Background: in a 250 V connector, two rigid halves enclose three sprung contacts, so that soft plastic injected round them at about 20 MPa stays out. Design the half above the joint (z = 0), and its lasting hold on the lower half. x = 0 is the connector's face.

- Yearly need: 500,000.
- Lower half: 24.5 mm long from x = 1.5, and 2.6 mm thick where its holes are. Its rims stand 2.6 mm above the joint, 19.2 mm apart. It has four 1.7 mm through holes at (3.2, ±2.7) and (23.5, ±3.5), and two grooves, 1.84 mm wide, 10.54 mm long and 1.02 mm deep, centred on (10, ±3.5).
- Middle contact: 3.5 mm wide, 4.0 mm at its spread tips, x = 6.7 to 18.5, up to z = 4.2. Its pin, 2 x 4 mm, enters at z = 2.
- Outer contacts, at y = ±7: up to z = 1.0, from x = 15.3. Their pins, also 2 x 4 mm, enter at z = -2 and so reach up to the joint.
- Crimps of 2.05 mm on the joint to x = 24, then 2.2 mm cores.
- A pin may push or pull with 50 N.
- Height above the joint: 7 mm at most. V-0.

This half is a plate of PBT-GF30 V-0, 19.2 mm wide, so it fills the space between the rims and props them against the melt. It is 2.6 mm thick, which leaves 1.5 mm over the crimps. One tunnel rises over the middle contact, to 5.9 mm above the joint, also with a 1.5 mm roof.

Four pegs, 1.5 mm across, pass through the lower half. They are moulded straight and 4.9 mm long, and a hot tip forms their last 2.25 mm into 2.6 mm heads, so the joint needs no screws. The pegs have 0.1 mm of play all round. Two tongues, 1.8 mm wide and 1 mm high, fit closely in the grooves and carry side load from the melt across the joint.

The middle pocket ends at x = 18.65 and stops its contact under push. The shallow outer pockets start at x = 15.2 and stop theirs under pull. Half-round throats, 2.0 mm across, squeeze the cores. Everything opens at the joint or outward, so a two-plate mould makes it.

CAD program (FreeCAD, mm):

```python
"""Upper housing."""

import math

import FreeCAD as App
import Part
from FreeCAD import Vector

DRAFT, SLIDE_DRAFT, EDGE, PLAY = 1, 0.5, 0.5, 0.1
POLE_PITCH, EARTH_OFFSET = 14, 4
POLE_Z = EARTH_OFFSET / 2
PLUG_POLES = {"line": (POLE_PITCH / 2, -POLE_Z), "neutral": (-POLE_PITCH / 2, -POLE_Z), "earth": (0, POLE_Z)}
CONNECTOR_POLES = {pole: (-y, z) for pole, (y, z) in PLUG_POLES.items()}
CORE_D = 2.2
CRIMP_L = 3.5
CHANNEL_W = 3.5
BOX_X, BOX_END, CRIMP_X = 15.3, 18.5, 20.5
CRIMP_D = 2.05  # across each contact's crimp, closed round its wire
CONTACT_END = CRIMP_X + CRIMP_L
HOUSING_X, HOUSING_END, WALL, CLEAR = 1.5, 26, 1.5, 0.15
WINDOW_W, WINDOW_H, WINDOW_WALL, WINDOW_END, FLARE_W, FLARE_END = 2.6, 4.8, 1, 6.4, 4.6, 8
POCKET_W = CHANNEL_W + 2 * CLEAR
DEEP, SHALLOW, BED = WINDOW_H / 2 + POLE_Z, WINDOW_H / 2 - POLE_Z, CRIMP_D / 2 + PLAY
POCKETS = (  # from, to, width, depth on the pin's side of the joint, depth on the other side
    (0, BOX_X, WINDOW_W, DEEP, SHALLOW),
    (WINDOW_END, FLARE_END, FLARE_W, DEEP, 0),
    (WINDOW_END, BOX_END + CLEAR, POCKET_W, DEEP, 0),
    (BOX_X - PLAY, CRIMP_X, POCKET_W, BED, BED),
    (BOX_END, CONTACT_END + 2 * CLEAR, CRIMP_D + 2 * CLEAR, BED, BED),
)
THROAT_D = CORE_D - 2 * PLAY  # behind each crimp the halves squeeze the core's insulation, which shuts the melt out
PLATE_T, PLATE_W, TUNNEL_R = BED + WALL, POLE_PITCH + POCKET_W + 2 * WALL, 1.2
RIM_T = 0.8  # the lower half's rims cover the joint, and prop its side walls on the upper half
TONGUE_X, TONGUE_L, TONGUE_W, TONGUE_H = 10, 10.5, 1.8, 1  # a tongue between the poles carries that load back into the lower half
PEG_D, HEAD_D, HEAD_H = 1.5, 2.6, 0.7
PEGS = [(x, side * y) for x, y in ((3.2, 2.7), (23.5, 3.5)) for side in (-1, 1)]
DOWN = Vector(0, 0, -1)


def wedge(length, width, height, inset_x, inset_y):
    """A block centred on the origin, its top inset at each end and each side."""
    x, y = length / 2, width / 2
    solid = Part.makeWedge(
        -x, 0, -y, -y + inset_y, -x + inset_x,
        x, height, y, y - inset_y, x - inset_x,
    )
    return solid.rotated(Vector(0, 0, 0), Vector(1, 0, 0), 90)


def block(start, end, y, width, height, taper=0):
    """A block that stands on the joint, from start to end along x."""
    inset = height * math.tan(math.radians(taper))
    return wedge(end - start, width, height, inset, inset).translated(Vector((start + end) / 2, y, 0))


def housing_outside():
    """A plate with a tunnel over each pin above the joint. The plate lies between the lower one's rims."""
    body = block(HOUSING_X, HOUSING_END, 0, PLATE_W - 2 * RIM_T, PLATE_T)
    for y in [y for y, z in CONNECTOR_POLES.values() if z > 0]:
        tunnel = block(WINDOW_END - WALL, BOX_END + CLEAR + WALL, y, POCKET_W + 2 * WALL, DEEP + WALL, DRAFT)
        top_edges = [
            edge for edge in tunnel.Edges
            if edge.BoundBox.ZMin > DEEP and edge.BoundBox.YLength < 0.1
        ]
        tunnel = tunnel.makeFillet(TUNNEL_R, top_edges)
        window = block(HOUSING_X, WINDOW_END, y, WINDOW_W + 2 * WINDOW_WALL, DEEP + WINDOW_WALL, DRAFT)
        body = body.fuse(tunnel).fuse(window)
    return body.removeSplitter()


def pegs():
    """The upper half's pegs, with the heads that a hot tip forms under the lower half."""
    tip_r = PEG_D / 2 - PLATE_T * math.tan(math.radians(SLIDE_DRAFT))
    solids = []
    for x, y in PEGS:
        shank = Part.makeCone(PEG_D / 2, tip_r, PLATE_T, Vector(x, y, 0), DOWN)
        head = Part.makeCylinder(HEAD_D / 2, HEAD_H, Vector(x, y, -PLATE_T), DOWN)
        solids.append(shank.fuse(head))
    return solids


def tongues():
    inset = TONGUE_H * math.tan(math.radians(SLIDE_DRAFT))
    inner_l, inner_w = TONGUE_L - 2 * EDGE, TONGUE_W - 2 * EDGE
    corners = []
    for turn, (x, y) in enumerate(((1, 1), (-1, 1), (-1, -1), (1, -1))):
        corner = Part.makeCone(EDGE, EDGE - inset, TONGUE_H, Vector(0, 0, 0), Vector(0, 0, 1), 90)
        corner = corner.rotated(Vector(0, 0, 0), Vector(0, 0, 1), 90 * turn)
        corners.append(corner.translated(Vector(x * inner_l / 2, y * inner_w / 2, 0)))
    tongue = wedge(inner_l, TONGUE_W, TONGUE_H, 0, inset)
    tongue = tongue.fuse(wedge(TONGUE_L, inner_w, TONGUE_H, inset, 0))
    tongue = tongue.fuse(corners).removeSplitter()
    tongue = tongue.rotated(Vector(0, 0, 0), Vector(1, 0, 0), 180)
    return [tongue.translated(Vector(TONGUE_X, y, 0)) for y in (-POLE_PITCH / 4, POLE_PITCH / 4)]


result = housing_outside()
for y, z in CONNECTOR_POLES.values():
    for start, end, width, deep, shallow in POCKETS:
        depth = deep if z > 0 else shallow
        if depth:
            result = result.cut(block(start, end, y, width, depth, SLIDE_DRAFT))
    throat = Part.makeCylinder(
        THROAT_D / 2, HOUSING_END - CONTACT_END, Vector(HOUSING_END, y, 0), Vector(-1, 0, 0)
    )
    result = result.cut(throat)
result = result.fuse(pegs() + tongues()).removeSplitter()
Part.show(result)
```
